A motor at a robot's elbow turns a gear in its wrist through a long shaft. This part is the length between the two end fittings.

- The fittings are of S355 steel, 25 mm across, and are joined to the shaft for good. Each has a spigot 21.98 mm across and 6 mm long.
- The fittings' shoulders stand 832 mm apart.
- Peak torque 42.5 N m, reversing; speed up to 375 rpm.
- It runs dry inside a closed casting; with its fittings it spans 0.93 m between supports.
- Low mass matters, since the shoulder motor carries it.
- Three per robot, 1,800 a year.

Torque over a long span, with mass to save, calls for a tube. Precision tube of 25 × 2 mm in S355 matches the fittings' diameter and welds to them without a change of steel. It is sawn to 832 mm.

Each end is drilled out to 22 mm, 7 mm deep. The spigot centres there and stops 1 mm before the bottom, so the shoulder seats first. That leaves 1.5 mm of wall, the weakest place: 42.5 N m gives 35 MPa of shear, low enough for a welded joint that reverses.

At peak torque the tube twists by about 1.3°. Whirling is no concern: over some 0.93 m between supports the first critical speed is near 4,600 rpm, twelve times the running speed. A solid bar would add mass and gain little.

The model, in FreeCAD:

```python
"""Drive shaft."""

import math
import FreeCAD as App
import Part
from FreeCAD import Vector

FOREARM_LENGTH = 1400
DRILL_POINT = 118
HOUSING_FRONT = 275
HOUSING_FRONT_WALL = 20
SHAFT_D, SHAFT_WALL, SHAFT_SPIGOT = 25, 2, (22, 6)
SPLINE_Z = 214
SOCKET_LENGTH = 60
GEARHEAD_X = HOUSING_FRONT - HOUSING_FRONT_WALL
COUPLING_GAP, COUPLING_LENGTH = 5, 34
SHAFT_LENGTH = FOREARM_LENGTH - SPLINE_Z - SOCKET_LENGTH - GEARHEAD_X - COUPLING_GAP - COUPLING_LENGTH


def round_solid(points):
    """The solid that an outline of (radius, z) sweeps about z."""
    outline = [Vector(r, 0, z) for r, z in points]
    face = Part.Face(Part.makePolygon(outline + outline[:1]))
    return face.revolve(Vector(0, 0, 0), Vector(0, 0, 1), 360)


outer_r = SHAFT_D / 2
bore_r = outer_r - SHAFT_WALL
socket_r = SHAFT_SPIGOT[0] / 2
socket_depth = SHAFT_SPIGOT[1] + 1
# The drill point leaves a cone between each socket and the bore
cone_end = socket_depth + (socket_r - bore_r) / math.tan(math.radians(DRILL_POINT / 2))

shaft = round_solid([
    (socket_r, 0),
    (outer_r, 0),
    (outer_r, SHAFT_LENGTH),
    (socket_r, SHAFT_LENGTH),
    (socket_r, SHAFT_LENGTH - socket_depth),
    (bore_r, SHAFT_LENGTH - cone_end),
    (bore_r, cone_end),
    (socket_r, socket_depth),
])

result = shaft
Part.show(result)
```
